This is the left half of a dancing toy's gear case; the right half meets it on the toy's mid-plane. Places are (back, up) in mm from the 3 mm crank, which turns at 61 rpm and passes out leftward.

Gear pins of 2 mm sit at (−12.4, −4.5), (−22.3, −0.9) and (−15.5, 7.1). A 20 × 15 × 25 mm motor stands on (−15.5, 21.6). Screws of 2.3 mm arrive from the right at (16, −0.5), (−1.5, 27.5), (−29.5, 27.5) and (−18, −18). A slider 21 mm wide, 13.6 mm from the plane, moves 2 mm up and down. Below the crank, at −20.5, a 3 mm hip pin 14 mm long, with a 3.19 mm knurl at its rear end, runs fore and aft through two 4 mm leg eyes; either may pull with 90 N. A rib of the body shells stands 0.2 mm under each hip lug. The body shells locate 2.4 mm thick keys at (13.5, −9), (13.5, 7) and (−33, 2.5). A 3 mm lamp faces forward at (−36.8, −7.7). Yearly: 200,000.

One moulding can hold every shaft at its distance, so the seats need no separate frame. I use ABS with 1.4 mm walls. All gear seats are drawn square to the mid-plane, so they come from one side of the mould and stay true to each other.

The gear pins sit in blind 2.02 mm bores on bosses. The crank runs in a plain 3.1 mm hole, greased; at 61 rpm that is enough. A shelf and two ribs cradle the motor apart from the gears.

Outside, two rails 21.25 mm apart guide the slider. This half takes the screw threads, in 1.8 mm pilot holes.

The rear hip lug is a whole eye on this half, so the pin can be pressed in without forcing the seam open. With about 62 N on the nearer lug, the eye shears over 2 × 1.65 × 2.85 = 9.4 mm², under 7 MPa. The lug hangs from the free edge of the 1.4 mm floor, 11 mm from the side wall, but the shell's rib stops it after 0.2 mm. With a modulus of 2300 MPa that bends the floor to about 1.5 × 2300 × 1.4 × 0.2 / 11² = 8 MPa.

Two clips outside hold the lamp's leads. Two 0.8 mm leads side by side are 1.6 mm across, and a gap of 1.9 mm would leave them 0.3 mm loose. So the gap is 0.6 mm at its root. With the draft it is 0.7 mm at the mouth, so it grips each lead by itself, and its depth of 2.4 mm takes the two one behind the other.

The model, in build123d:

```python
"""Left gear case. X is left, Y back and Z up; the origin lies on the mid-plane, 3 mm in front of the crank's axis and 67.5 mm below it."""

from math import copysign, radians, sqrt, tan
from build123d import *

X, Y, Z = Vector(1, 0, 0), Vector(0, 1, 0), Vector(0, 0, 1)
SIDES = (1, -1)  # left, right
FAR = 120
RIB = 1.2
ROOT_R = 0.6
DRAFT = 1
LEAST_DRAFT = 0.6
PLAY = 0.2
LEAD_IN = 0.3
PILOT_D = 1.8
CLEAR_D = 2.5
SEAT = 1.6
LED_D = 3
LED_FLANGE_D = 3.8
LED_FLANGE_T = 1
BUCKLE_Z = 59.8
BUCKLE_LED_Y = -33.8
HOLDER_X, HOLDER_H, HOLDER_Y = 2.9, 6.6, -35  # the buckle lamp's holder on the gear case
LEG_Y, LEG_T, HIP_Z, PIVOT_D, HIP_PIN_L = 3, 8, 47, 3, 14
HIP_LUG_R, HIP_LUG_GAP = 3.2, LEG_T / 2 + 0.15
FINE = 0.5
COARSE = 0.6
PINION_TEETH = 10
WHEEL_TEETH = 32
OUTPUT_TEETH = 34
CRANK = Vector(0, LEG_Y, 67.5)
THIRD_WAY, SECOND_WAY, CROWN_WAY = 200, 160, 50  # bearing of each shaft from the one that it drives
THIRD = CRANK + Y.rotate(Axis.X, THIRD_WAY) * COARSE * (PINION_TEETH + OUTPUT_TEETH) / 2
SECOND = THIRD + Y.rotate(Axis.X, SECOND_WAY) * FINE * (PINION_TEETH + WHEEL_TEETH) / 2
CROWN = SECOND + Y.rotate(Axis.X, CROWN_WAY) * FINE * (PINION_TEETH + WHEEL_TEETH) / 2
MOTOR = CROWN + Z * 14.5  # front face of a 130 can motor
MOTOR_W, MOTOR_T, MOTOR_L = 20, 15, 25
CROWN_XS = (-4.1, -2.7, 2.4)
SECOND_XS = (-0.4, 1.8, 5)
THIRD_XS = (2.4, 4.6, 9.5)
GEAR_PIN_D = 2
GEAR_PIN_L = 14
SHAFTS = [(CROWN, CROWN_XS, -0.8), (SECOND, SECOND_XS, 2.3), (THIRD, THIRD_XS, 4.6)]  # axis, gear's faces, middle of the pin
CASE_X, CASE_WALL, CASE_BACK_Y, CASE_FLOOR_Z = 12.4, 1.4, 16.5, 52
CASE_FRONT_Y, CASE_KEY_T, CASE_KEY_L = -30, 2.4, 3.6
RAIL_ZS, RAIL_T, MOTOR_RIB_Y = (61, 84), 2, 4
CASE_EARS = [(19, 67, 0), (1.5, 95, 0), (-26.5, 95, 180), (-15, 49.5, 270)]  # y, z, the way that each points
CASE_KEYS = [(CASE_BACK_Y, 58.5, 1, 10), (CASE_BACK_Y, 74.5, 1, 10), (CASE_FRONT_Y, 70, -1, 7)]  # y, z, the way that each points, half width
LEAD_CLIP_Y, LEAD_CLIP_ZS = -20, (76, 100)  # on the left half, for the buckle lamp's leads
SHAFT_D = 3
SHAFT_PLAY = 0.1
DISC_X = 9.7
CLIP_D = 6
RUNNING = 0.25  # play between two mouldings
SLIDER_X = 15
SLIDER_T = 2.8
SLIDER_W = 21


def outline(points):
    """A face through (u, v) corners; a third number is the radius of the arc that ends there, negative if it turns left."""
    edges = []
    for start, end in zip(points[-1:] + points[:-1], points):
        a, b = Vector(*start[:2]), Vector(*end[:2])
        if len(end) == 2:
            edges.append(Edge.make_line(a, b))
        else:
            rise = abs(end[2]) - sqrt(max(end[2] ** 2 - (b - a).length ** 2 / 4, 0))
            edges.append(Edge.make_three_point_arc(a, (a + b) / 2 + Z.cross(b - a).normalized() * copysign(rise, end[2]), b))
    face = Face(Wire(edges))
    return face if face.normal_at().Z > 0 else -face


def turned(points, axis=Axis.Z):
    """A solid of revolution from (radius, height) corners."""
    across = Y if abs(axis.direction.Z) > 0.9 else -Z + axis.direction * axis.direction.Z
    plane = Plane(axis.position, x_dir=across, z_dir=across.cross(axis.direction))
    return Solid.revolve(plane * outline(points), 360, axis)


def prism(points, plane, length, draft=0):
    """An outline drawn out along its plane's normal, or against it, and leaning in by the draft."""
    face = plane * outline(points)
    if not draft:
        return Solid.extrude(face, plane.z_dir * length)
    return Solid.extrude_taper(face if length > 0 else -face, plane.z_dir * length, draft)


def pin(at, way, d, length, draft=DRAFT):
    """A round peg or core pin that is d across where it starts; a negative draft widens it."""
    plane = Plane(at, z_dir=way)
    return Solid.make_cone(d / 2, d / 2 - length * tan(radians(draft)), length, plane) if draft else Solid.make_cylinder(d / 2, length, plane)


def bore(at, way, d, length, draft=LEAST_DRAFT):
    """A hole with a lead-in at its mouth; it is d across half way down."""
    more = length / 2 * tan(radians(draft))
    return turned([(0, 0), (d / 2 + more + LEAD_IN, 0), (d / 2 + more, LEAD_IN), (d / 2 - more, length), (0, length)], Axis(at, way))


def slab(x=(-FAR, FAR), y=(-FAR, FAR), z=(-FAR, 2 * FAR)):
    (x0, x1), (y0, y1), (z0, z1) = sorted(x), sorted(y), sorted(z)
    return Solid.make_box(x1 - x0, y1 - y0, z1 - z0, Plane((x0, y0, z0)))


def rectangle(u0, u1, v0, v1):
    return [(u0, v0), (u1, v0), (u1, v1), (u0, v1)]


def edges_at(builder, axis, level):
    """The edges that lie in a plane square to that axis."""
    return [edge for edge in builder.edges() if all(abs((edge @ t).dot(axis.direction) - level) < 0.01 for t in (0, 0.3, 0.6, 1))]


def rounded(pocket, mouth, r):
    """A pocket's solid with all its corners rounded but those in the plane of its mouth."""
    return pocket.fillet(r, [edge for edge in pocket.edges() if abs(mouth.to_local_coords(edge @ 0.5).Z) > 0.01])


def case_outline(inset=0.0):
    back, front, floor, low = CASE_BACK_Y - inset, CASE_FRONT_Y + inset, CASE_FLOOR_Z + inset, MOTOR.Z - 1.4 - inset
    y0, y1, top = MOTOR.Y - MOTOR_W / 2 - 0.3 - CASE_WALL + inset, MOTOR.Y + MOTOR_W / 2 + 0.3 + CASE_WALL - inset, MOTOR.Z + MOTOR_L + 0.3 + CASE_WALL - inset
    return [(back - 5, floor), (back, floor + 5, -5), (back, low - 3), (back - 3, low, -3), (y1, low), (y1, top), (y0, top), (y0, low - 2), (front, 77), (front, floor + 15), (front + 15, floor, -15)]


def case_seam_holes(side):
    """What opens on the seam: seats of the hip pin, the buckle's lamp, the motor's two bosses and its tags, and the screw holes."""
    tags = slab((-1.2, 1.2), (MOTOR.Y - 8.6, MOTOR.Y + 8.6), (MOTOR.Z + MOTOR_L - 1, MOTOR.Z + MOTOR_L + 3))
    screws = [bore((0, y, z), X, PILOT_D, 7) if side > 0 else pin((0, y, z), -X, CLEAR_D, SEAT, 0) for y, z, _ in CASE_EARS]
    flange = Vector(0, BUCKLE_LED_Y + LED_FLANGE_T + 0.05, BUCKLE_Z)
    lamp = pin(flange, -Y, LED_FLANGE_D + 0.1, LED_FLANGE_T + 0.1, 0) + pin(flange, -Y, LED_D + 0.1, 4, 0)
    return [*screws, lamp, pin((0, LEG_Y - HIP_PIN_L / 2 - 0.05, HIP_Z), Y, PIVOT_D + 0.1, HIP_PIN_L / 2, 0), pin(MOTOR - Z * 3, Z, 6.15, 4, 0), pin(MOTOR + Z * MOTOR_L, Z, 10.15, 3, 0), tags]


def hip_eye():
    """The bore of the rear lug, with its lead-in, and the way to it."""
    mouth = Vector(0, LEG_Y + HIP_PIN_L / 2, HIP_Z)
    return bore(mouth, -Y, PIVOT_D + 0.1, HIP_PIN_L / 2 - 1, 0) + pin(mouth, Y, PIVOT_D + 1, 30, 0)


side = 1

seam, floor, seats = Plane.YZ, CASE_X - CASE_WALL, [bore(CRANK + X * side * (DISC_X + 0.4), X * side, SHAFT_D + SHAFT_PLAY, 4, 0)]
with BuildPart() as case:
    add(prism(case_outline(), seam, side * CASE_X, DRAFT))
    fillet(edges_at(case, Axis.X, side * CASE_X), 1.5 * CASE_WALL)
    # The motor's cradle parts its room from that of the gears
    cradle = Plane.YZ.offset(side * (floor + 0.5))
    shelf = prism(rectangle(MOTOR.Y - MOTOR_W, MOTOR.Y + MOTOR_W, MOTOR.Z - 1.5, MOTOR.Z), cradle, -side * (floor + 0.5), LEAST_DRAFT)
    for space in (prism(case_outline(CASE_WALL), seam, side * floor, DRAFT) - shelf).solids():
        add(rounded(space, seam, CASE_WALL / 2), mode=Mode.SUBTRACT)
    # Ribs beside the motor, and bosses for the gear pins and the crank
    add([prism(rectangle(MOTOR.Y + y - 0.6, MOTOR.Y + y + 0.6, MOTOR.Z + 2, MOTOR.Z + MOTOR_L - 2), cradle, -side * (floor + 0.4 - MOTOR_T / 2), DRAFT) for y in (-MOTOR_RIB_Y, MOTOR_RIB_Y)])
    fillet(case.edges(Select.NEW), ROOT_R)
    for at, faces, middle in SHAFTS:
        x = faces[-1 if side > 0 else 0] + side * 0.15
        add(pin(at + X * x, X * side, 3.9, floor + 0.5 - side * x, -LEAST_DRAFT))
        fillet(case.edges(Select.NEW), ROOT_R)
        seats.append(bore(at + X * x, X * side, GEAR_PIN_D + 0.02, GEAR_PIN_L / 2 + 0.1 + side * (middle - x), 0))
    add(pin(CRANK + X * side * (DISC_X + 0.4), X * side, CLIP_D, CASE_X - DISC_X - 0.8, 0))
    # Rails of the slider, screw ears, keys for the shells and the hip's lugs
    for s in SIDES:
        edge, back = CRANK.Y + s * (SLIDER_W + RUNNING) / 2, SLIDER_X - SLIDER_T / 2 - 0.15
        rail = [(floor, -1.25), (back, -1.2), (back, 0), (back + 2, 0), (back + 2, RAIL_T - 0.1), (floor, RAIL_T)]  # its guiding face and its two ends have no draft
        add(prism([(side * x, edge + s * y) for x, y in rail], Plane.XY.offset(RAIL_ZS[0]), RAIL_ZS[1] - RAIL_ZS[0]))
    lug = [(0, HIP_Z - HIP_LUG_R), (side * 1.4, HIP_Z - HIP_LUG_R), (side * HIP_LUG_R, HIP_Z - 1.2), (side * 3.6, CASE_FLOOR_Z + 1), (0, CASE_FLOOR_Z + 1)]
    add(prism(lug, Plane.XZ.offset(HIP_LUG_GAP - LEG_Y), 4.1))
    if side > 0:  # the rear lug is a whole eye, which takes the hip pin's knurl
        eye = [*lug, (0, CASE_FLOOR_Z - PLAY), (-3.5, CASE_FLOOR_Z - 0.3), *((-x, z) for x, z in lug[2:0:-1])]
        add(prism(eye, Plane.XZ.offset(-HIP_LUG_GAP - LEG_Y), HIP_LUG_GAP - HIP_PIN_L / 2))
    for y, z, way in CASE_EARS:
        add(prism([(-3.2, -2.4), (0, -2.4), (0, 2.4, -2.4), (-3.2, 2.4)], Plane((0, y, z), x_dir=Y.rotate(Axis.X, way), z_dir=X), 7 if side > 0 else -SEAT, DRAFT))
    add([prism(rectangle(*sorted((y - way * 0.7, y + way * CASE_KEY_L)), z - CASE_KEY_T / 2, z + CASE_KEY_T / 2), seam, side * half, LEAST_DRAFT) for y, z, way, half in CASE_KEYS])
    # Holder of the buckle's lamp, with a window for its leads, and the clips that they are pressed into, one behind the other
    low, high, flange = BUCKLE_Z - HOLDER_H / 2, BUCKLE_Z + HOLDER_H / 2, BUCKLE_LED_Y + LED_FLANGE_T + 0.05
    window = prism([(flange, BUCKLE_Z - 1.5), (-27.4, BUCKLE_Z - 1.5), (-29, BUCKLE_Z + 1.5), (flange, BUCKLE_Z + 1.5)], seam, side * HOLDER_X, -LEAST_DRAFT)
    add(prism([(HOLDER_Y, low), (-25.3, low), (-28.8, high), (HOLDER_Y, high)], seam, side * HOLDER_X, LEAST_DRAFT) - window)
    if side > 0:
        add([prism(rectangle(*sorted((LEAD_CLIP_Y + s * 0.3, LEAD_CLIP_Y + s * (0.3 + RIB))), z - 1.5, z + 1.5), seam.offset(CASE_X - 0.2), 2.6, DRAFT) for z in LEAD_CLIP_ZS for s in SIDES])
    add([*seats, *case_seam_holes(side), hip_eye()], mode=Mode.SUBTRACT)

result = case.part
```
